A hollow link that joins a robot's forearm to the bearing on which it rolls. Datum: the forearm's rear face, x = 0, with x along the axis toward the elbow.

- Forearm: face 124 x 103 mm, between rounded edges of a body 116 high, bore 76 mm and 5 deep with a 1 mm O-ring in its 1.4 mm lead-in, four M6 threads at y, z = ±38, 6 mm pin at y = 46.
- Bearing: 80 mm bore, 16 wide, its ring clamped through a 0.3 mm shim by a plate at x = 220.
- That plate: pilot 36 mm, 4 high; eight M5 threads on a 52 mm circle, from 0°; 4 mm pin on that circle at 22.5°.
- Seal track: bought sleeve, 95 mm bore, 100 outside, from x = 188 to 202. A fixed ring of 102 mm bore surrounds it.
- A 26 mm cable tube is held on the axis at the bearing end. Six lines run freely ahead of it.
- A 4 mm gauge hole on top, at x = 157.
- In normal running, 300 N m of bending at the bearing and 127 N m of twist. When the mains fail and the brakes alone stop the arm, 443 N m of bending.
- IP65. 800 a year.

The link hangs far out on the arm, so it should be light, and its hollow is wider than the journal it ends in. A core makes that shape in one piece, so I sand cast it in A356 and mill the seats.

The body is a tube that tapers from 108 to 98 mm across, with walls near 5 mm. At the bearing end it steps down: 95 mm for the sleeve, then an 80 mm journal whose shoulder at x = 203.7 leaves room for ring and shim. The journal's root is 68 mm inside, where 300 N m makes 12.5 MPa, and the 443 N m of a stop on the brakes 18.4 MPa.

A 13 mm web closes that end. It takes the eight M5, whose heads sit inside on 11 mm of metal, the plate's pilot and the 4 mm pin, and its bore holds the tube.

The front flange is 14 mm thick under its M6 heads. They would lie under the body, so four scoops are milled into the sides, and the screws are laid in from there. A small boss on top carries the gauge hole.

CAD program (build123d, mm):

```python
"""Neck. Here x starts at the wrist's axis, so the forearm's rear face, the brief's x = 0, lies at x = 350."""

import math
from dataclasses import dataclass
from functools import cache
from build123d import *

FOREARM_LENGTH = 670
DRAFT = 0.021  # 1.2 degrees
STOCK = 2  # machining stock on castings
FIT = 0.04
CLOSE_FIT = 0.02
LEAD = 0.5  # lead-in chamfer
PITCH = {3: 0.5, 4: 0.7, 5: 0.8, 6: 1, 8: 1.25, 10: 1.5, 12: 1.75, 16: 1.5}
CLEARANCE = {3: 3.4, 4: 4.5, 5: 5.5, 6: 6.6, 8: 9, 10: 11, 12: 13}
DOWEL_LENGTH = {4: 10, 6: 16}
SUBTRACT, INTERSECT = Mode.SUBTRACT, Mode.INTERSECT
CENTRE = (0, 0)


def spot(side, place, level):
    point = list(place)
    point.insert("XYZ".index(side[1]), level)
    return Vector(*point)


def sign(side):
    return 1 if side[0] == "+" else -1


def facing(side, place=CENTRE, level=0):
    """A frame on that spot whose z points to that side."""
    return Location(Plane(spot(side, place, level), x_dir=spot(side, (1, 0), 0), z_dir=spot(side, CENTRE, sign(side))))


def polar(radius, angle, centre=CENTRE):
    return (centre[0] + radius * math.cos(math.radians(angle)), centre[1] + radius * math.sin(math.radians(angle)))


def bolt_circle(diameter, count, start=0, centre=CENTRE):
    return [polar(diameter / 2, start + 360 * k / count, centre) for k in range(count)]


def corners(half_u, half_v, centre=CENTRE):
    return [(centre[0] + a * half_u, centre[1] + b * half_v) for a, b in ((-1, -1), (1, -1), (1, 1), (-1, 1))]


def rounded_box(u0, v0, u1, v1, radius):
    return [(u, v, radius) for u, v in corners((u1 - u0) / 2 - radius, (v1 - v0) / 2 - radius, ((u0 + u1) / 2, (v0 + v1) / 2))]


def crowned_box(u0, v0, u1, v1, radius):
    """A rounded box whose top and bottom fall away from the middle, for draft."""
    a, b, c, d = rounded_box(u0, v0, u1, v1, radius)
    middle, fall = (u0 + u1) / 2, 0.03 * (b[0] - a[0]) / 2
    moved = lambda circle, rise: (circle[0], circle[1] + rise, radius)
    return [moved(a, fall), (middle, a[1], radius), moved(b, fall), moved(c, -fall), (middle, c[1], radius), moved(d, -fall)]


def band(circles, inset=0):
    """An outline is a band drawn anticlockwise round circles (u, v, radius); a negative radius is a hollow.
    Gives its arcs, set in by inset, as (centre, radius, first angle, sweep). Straight lines join them."""
    normals = []
    for (u0, v0, r0), (u1, v1, r1) in zip(circles, circles[1:] + circles[:1]):
        normals.append(math.degrees(math.atan2(v1 - v0, u1 - u0) - math.acos((r0 - r1) / math.hypot(u1 - u0, v1 - v0))))
    arcs = []
    for (u, v, r), before, after in zip(circles, normals[-1:] + normals[:-1], normals):
        sweep = (after - before) % 360 if r > 0 else -((before - after) % 360)
        radius, centre = r - inset, (u, v)
        if r > 0 and radius < 1:
            centre, radius = polar((radius - 1) / math.cos(math.radians(sweep / 2)), before + sweep / 2, centre), 1
        arcs.append((centre, radius, before, sweep))
    return arcs


def outline(side, level, circles, inset=0):
    arcs = [[spot(side, polar(r, first + sweep * k / 2, centre), level) for k in range(3)] for centre, r, first, sweep in band(circles, inset)]
    return Wire([edge for arc, after in zip(arcs, arcs[1:] + arcs[:1]) for edge in (Edge.make_three_point_arc(*arc), Edge.make_line(arc[2], after[0]))])


def prism(side, circles, start, end, inset=0):
    return Solid.extrude(Face(outline(side, start, circles, inset)), spot(side, CENTRE, end - start))


def lofted(side, rows, ruled=False):
    """A body through rows of (level, circles, inset)."""
    return Solid.make_loft([outline(side, *row) for row in rows], ruled)


def drawn(circles, reach, inset=0):
    """A side outline carried to both sides of the parting at y = 0, with draft."""
    return lofted("+Y", [(y, circles, inset + DRAFT * abs(y)) for y in (-reach, 0, reach)], ruled=True)


def turned(profile, side="+Z", place=CENTRE):
    """A body of revolution from (radius, level) corners."""
    wire = Wire.make_polygon([spot(side, (place[0] + r, place[1]), level) for r, level in profile])
    return Solid.revolve(Face(wire), 360, Axis(spot(side, place, 0), spot(side, CENTRE, 1)))


@dataclass(frozen=True)
class Skim:
    """A face, milled flat over a box of (u0, v0, u1, v1)."""
    name: str
    side: str
    level: float
    box: tuple
    stock: float = STOCK + 1

    def solids(self):
        u0, v0, u1, v1 = self.box
        return [prism(self.side, rounded_box(u0 - 9, v0 - 9, u1 + 9, v1 + 9, 1), self.level, self.level + sign(self.side) * 30)]


@dataclass(frozen=True)
class Pocket:
    """An outline sunk from top to floor; width, if given, is how far in from it there is metal."""
    name: str
    side: str
    circles: list
    top: float
    floor: float
    width: float = 0

    def solids(self):
        return [prism(self.side, self.circles, self.floor, self.top + sign(self.side) * 3)]


@dataclass(frozen=True)
class Bore:
    """A round seat from top to floor, with a lead-in; cored is the diameter that is open before it."""
    name: str
    side: str
    place: tuple
    d: float
    top: float
    floor: float
    cored: float = 0
    lead: float = LEAD

    def solids(self):
        way, r = sign(self.side), self.d / 2
        mouth = [(r, self.top - way * self.lead), (r + self.lead, self.top)] if self.lead else [(r, self.top)]
        return [turned([(0, self.floor), (r, self.floor), *mouth, (0, self.top)], self.side, self.place)]


@dataclass(frozen=True)
class Spigot:
    """A round outside, from top down to floor, with a lead-in."""
    name: str
    side: str
    place: tuple
    d: float
    top: float
    floor: float
    width: float = 16

    def solids(self):
        way, r = sign(self.side), self.d / 2
        return [turned([(r, self.floor), (r + self.width, self.floor), (r + self.width, self.top), (r - LEAD, self.top), (r, self.top - way * LEAD)], self.side, self.place)]


@dataclass(frozen=True)
class Holes:
    """Holes that start at level: "drill", "ream" or "tap" (d is then the thread). sink is a counterbore (diameter, height) above level."""
    name: str
    side: str
    places: list
    level: float
    kind: str
    d: float
    depth: float
    sink: tuple = ()
    runout: float = 1  # drilled beyond the reach of a reamer or a tap
    swing: float = 0  # degrees that a jig's holes are turned about the piece's y axis

    @property
    def drill(self):
        return {"tap": round((self.d - PITCH.get(self.d, 0)) / 0.05) * 0.05, "ream": self.d - 0.2, "drill": self.d}[self.kind]

    @property
    def drilled(self):
        return self.depth + {"tap": max(2.5 * PITCH.get(self.d, 0), self.runout), "ream": self.runout, "drill": 0}[self.kind]

    def solid(self):
        r, core = self.d / 2, self.drill / 2
        mouth = [(0, self.sink[1]), (self.sink[0] / 2, self.sink[1]), (self.sink[0] / 2, 0)] if self.sink else [(0, 0)]
        if not self.depth:
            return turned([*mouth, (0, 0)])
        step = [(core, -level) for level in sorted({self.depth, self.drilled}) if core < r]
        return turned([*mouth, (r, 0), (r, -self.depth), *step, (0, -self.drilled - core * math.tan(math.radians(20)))])

    def frames(self, lift=0):
        return [Rot(0, self.swing, 0) * facing(self.side, place, self.level + sign(self.side) * lift) for place in self.places]

    def solids(self):
        hole = self.solid()
        return [frame * hole for frame in self.frames()]

    def threads(self):
        return [{"male": False, "d": self.d, "pitch": PITCH[self.d], "from": list(f.position), "to": list((f * Pos(0, 0, -self.depth)).position)} for f in self.frames()]


def machine(cuts):
    """Takes the features from the piece that is being built: faces, then seats, then holes."""
    for kinds in ((Skim, Pocket, Spigot), Bore, Holes):
        if tools := [solid for cut in cuts if isinstance(cut, kinds) for solid in cut.solids()]:
            add(tools, mode=SUBTRACT)


def dowel_hole(side, place, level, d, length=0):
    """Blind, or through that length."""
    return Holes("Dowel hole", side, [place], level, "ream", d, (length or DOWEL_LENGTH[d] / 2) + 1)


def zero_hole(side, place, level, sink=(), runout=0, depth=6):
    """For one pin of a gauge; its other pin enters a like hole in the elbow when the joint is at zero."""
    return Holes("Zero hole", side, [place], level, "ream", 4, depth - runout, sink, runout)


SIDES = (("-Y", -1), ("+Y", 1))
NOSE = -118
J4_BEARING, J4_BEARING_LEVEL = (80, 120, 16), NOSE + 18  # crossed roller, between the neck's journal and the elbow; the level of its back, from the elbow's pivot
J4_SHIM = 0.3
FOREARM_BACK = 350
NECK_BACK, NECK_D, NECK_FLANGE, NECK_PILOT = FOREARM_LENGTH + J4_BEARING_LEVEL, 100, 14, 76
NECK_NOSE, NECK_SHOULDER = FOREARM_LENGTH + NOSE, NECK_BACK - J4_BEARING[2] - J4_SHIM  # where it enters the elbow, and where its journal begins
NECK_BOLTS = corners(38, 38)
NECK_DOWEL, NECK_SLEEVE = (46, 0), (95, NECK_D, 14)  # the sleeve is the seal's hard track
NECK_BOSS, NECK_BOSS_TOP = NECK_NOSE - 45, 54
J4_PILOT, J4_OUTPUT_BOLTS, J4_TUBE_D = (36, 4), bolt_circle(52, 8), 26
NECK_WEB = NECK_BACK - 11
J4_DOWEL = polar(26, 22.5)
NECK_ZERO = zero_hole("+Z", (NECK_BOSS, 0), NECK_BOSS_TOP)
NECK_CUTS = [
    Skim("Pilot's end", "-X", FOREARM_BACK - 4, (-42, -42, 42, 42), 4),
    Spigot("Pilot", "-X", CENTRE, NECK_PILOT - FIT, FOREARM_BACK - 4, FOREARM_BACK, 36),
    Holes("Forearm screws", "-X", NECK_BOLTS, FOREARM_BACK, "drill", CLEARANCE[6], NECK_FLANGE + 2),
    dowel_hole("-X", NECK_DOWEL, FOREARM_BACK, 6),
    Holes("Reducer screw seats", "-X", J4_OUTPUT_BOLTS, NECK_WEB, "drill", 0, 0, (15.5, 3)),
    Skim("Back", "+X", NECK_BACK, (-43, -43, 43, 43), 4),
    Spigot("Journal", "+X", CENTRE, J4_BEARING[0] - CLOSE_FIT, NECK_BACK, NECK_SHOULDER),
    Spigot("Clearance for the ring", "+X", CENTRE, NECK_D, NECK_SHOULDER, NECK_NOSE - 21),
    Spigot("Sleeve seat", "+X", CENTRE, NECK_SLEEVE[0] - FIT, NECK_SHOULDER, NECK_NOSE - NECK_SLEEVE[2]),
    Bore("Pilot seat", "+X", CENTRE, J4_PILOT[0], NECK_BACK, NECK_BACK - J4_PILOT[1] - 0.5, 20),
    Bore("Tube seat", "+X", CENTRE, J4_TUBE_D + 0.2, NECK_BACK - J4_PILOT[1] - 0.5, NECK_WEB - STOCK - 2, 20),
    Holes("Reducer screws", "+X", J4_OUTPUT_BOLTS, NECK_BACK, "drill", CLEARANCE[5], 13),
    dowel_hole("+X", J4_DOWEL, NECK_BACK, 4),
    *[Pocket("Screw scoop", side, rounded_box(FOREARM_BACK + NECK_FLANGE, z0, FOREARM_BACK + 116, z1, 8.5), way * 54, way * 31) for side, way in SIDES for z0, z1 in ((-62, -22), (22, 62))],
]


@cache
def neck_skin():
    r, journal = NECK_D / 2, J4_BEARING[0] / 2 + STOCK
    with BuildPart() as skin:
        add(turned([(0, FOREARM_BACK - 8), (41, FOREARM_BACK - 8), (41, FOREARM_BACK), (r + 4, FOREARM_BACK), (r + 4, FOREARM_BACK + 20), (r - 1, FOREARM_BACK + 110), (r - 1, NECK_NOSE - 30),
                    (r + STOCK, NECK_NOSE - 19), (r + STOCK, NECK_SHOULDER + 1), (journal, NECK_SHOULDER + 3), (journal, NECK_BACK + 4), (0, NECK_BACK + 4)], "+X"))
        add(prism("+X", crowned_box(-57, -55, 57, 55, 22), FOREARM_BACK - 5, FOREARM_BACK + 22) & drawn(rounded_box(FOREARM_BACK - 3.5, -70, FOREARM_BACK + NECK_FLANGE + 3.5, 70, 2), 60))
        add(drawn(rounded_box(NECK_BOSS - 10, r - 8, NECK_BOSS + 10, NECK_BOSS_TOP, 3), 10))
        add(drawn(rounded_box(FOREARM_BACK - 7.5, -70, NECK_BACK + 3.5, 70, 2), 60), mode=INTERSECT)
    return skin.part


@cache
def neck_room():
    with BuildPart() as room:
        add(turned([(0, FOREARM_BACK - 14), (34, FOREARM_BACK - 14), (34, FOREARM_BACK + NECK_FLANGE), (48.5, FOREARM_BACK + 26), (44, FOREARM_BACK + 110), (44, NECK_NOSE - 22), (41, NECK_NOSE - 14),
                    (41, NECK_SHOULDER - 11), (34, NECK_SHOULDER - 4), (34, NECK_WEB - STOCK), (10.5, NECK_WEB - STOCK), (10.5, NECK_BACK + 10), (0, NECK_BACK + 10)], "+X"))
        add([prism("+X", rounded_box(y - 20, z - 20, y + 20, z + 20, 8), FOREARM_BACK, FOREARM_BACK + 121) for y, z in corners(46.5, 37.5)], mode=SUBTRACT)
    return room.part


@cache
def make_neck():
    with BuildPart() as neck:
        add(neck_skin())
        add(neck_room(), mode=SUBTRACT)
        machine([*NECK_CUTS, NECK_ZERO])
    return neck.part


result = make_neck()
```
